Dirt is scrubbed loose at the front of a pool cleaner by a row of these soft pieces, which slide onto a hexagonal tube 40 mm across flats. In use the tube's axis runs 53 mm above the pool floor, inside a round housing of 58 mm radius; each piece takes 30.9 mm of the tube's length, butts against its neighbours or against a 51 mm end flange, and passes on about 0.075 N m at some 90 rpm. The water is chlorinated, tiles and liners must not be scratched, and 240,000 pieces a year are needed.

To scrub, the fins must be longer than the distance to the floor and soft enough to bend. Their tips are moulded at 55 mm radius at one end of the piece and, for draft, at 54.7 mm at the other, where the tube stretches the hub and moves them out by some 0.2 mm. So the floor bends them by about 2 mm all along, and 3 mm stays free to the housing.

There are 26 fins. The floor touches them over about 31° of the turn and they stand 13.8° apart, so at least two always work and the brush doesn't thump. Each fin tapers from 2.6 mm at the hub to 1.4 mm at the tip, and at its thinner end from 2.1 mm to 0.9 mm, so the bend isn't concentrated at the hub.

The hub is 51 mm across at its wide end, flush with the end flange, and 50.5 mm at the other. Its hexagonal bore takes the torque on the flats and leaves 2.4 mm of wall at the corners.

TPE is soft on liners and can be injection moulded. Fins and bore run straight along the axis, so nothing hooks in a plain two-part mould. Without draft over some 30 mm, soft TPE would cling to the steel, so all faces along the axis have 0.5°, narrowing from the end where the fins are flush with the hub. The bore is 40 mm across flats there and 39.5 mm at the other end, which the soft hub stretches over the tube; the wide end goes on first. The fins stop 1 mm short of one end at the root and 2 mm at the tip, which keeps neighbouring rows apart.

The part in FreeCAD (millimetres):

```python
"""Front sleeve."""

import math
import FreeCAD as App
import Part
from FreeCAD import Vector

FRONT, REAR = -1, 1
AXLE_X, AXLE_Z = 104, 88.5
TRACK_STRETCH = 0.6  # the rims stand this much over the track's seat and so keep it taut
MODULE = 2
RING_TEETH = 71
BRUSH_TEETH = 20
BRUSH_ANGLE = {FRONT: 45, REAR: 25}
BRUSH_REACH = MODULE * (RING_TEETH - BRUSH_TEETH) / 2
ROLLER = {end: (end * (AXLE_X + BRUSH_REACH * math.sin(math.radians(a))), AXLE_Z - BRUSH_REACH * math.cos(math.radians(a))) for end, a in BRUSH_ANGLE.items()}
FIN_BEND = 2  # in use the cleaner stands on its stretched tracks, and the floor bends the soft fins back by this much
FIN_DROP = FIN_BEND + TRACK_STRETCH  # of the straight fins' tips under the slack tracks' tread, from which all heights are given
ROLLER_R = {end: round(z + FIN_DROP, 1) for end, (x, z) in ROLLER.items()}
FINS, SLEEVE_D, SLEEVES = {FRONT: 26, REAR: 18}, 51, 4
TUBE_AF = 40
TUBE_L = 123.6
SLEEVE_DRAFT = 0.5  # degrees, on all faces along the axis, so that the soft TPE leaves the steel


def polar(r, degrees, z=0):
    return Vector(r * math.cos(math.radians(degrees)), r * math.sin(math.radians(degrees)), z)


def lean(height):
    return height * math.tan(math.radians(SLEEVE_DRAFT))


def figure(points):
    return Part.makePolygon(points + [points[0]])


def hexagon(across_flats, z):
    return figure([polar(across_flats / math.sqrt(3), 30 + 60 * k, z) for k in range(6)])


def fin_outline(r, half, high):
    """A fin's outline at radius r and z = 0; its draft narrows it and brings it inward on the way up."""
    slim = lean(high)
    return figure([Vector(*p) for p in ((r, -half, 0), (r, half, 0), (r - slim, half - slim, high), (r - slim, slim - half, high))])


end = FRONT

length = TUBE_L / SLEEVES
sleeve = Part.makeCone(SLEEVE_D / 2, SLEEVE_D / 2 - lean(length), length)
bore = Part.makeLoft([hexagon(TUBE_AF, 0), hexagon(TUBE_AF - 2 * lean(length), length)], True, True)
sleeve = sleeve.cut(bore)  # its narrow end stretches over the tube

fin = Part.makeLoft([fin_outline(SLEEVE_D / 2 - 0.3, 1.3, length - 1), fin_outline(ROLLER_R[end], 0.7, length - 2)], True, True)
# a true plane under the fin, so that it becomes one face with the sleeve's end
faces = [Part.Face(f.OuterWire) if f.CenterOfMass.z < 0.01 else f for f in fin.Faces]
skin = Part.Compound(faces)
skin.sewShape()
fin = Part.Solid(skin.Shells[0])
fins = [fin.rotated(Vector(0, 0, 0), Vector(0, 0, 1), k * 360 / FINS[end]) for k in range(FINS[end])]

result = sleeve.multiFuse(fins).removeSplitter()
Part.show(result)
```
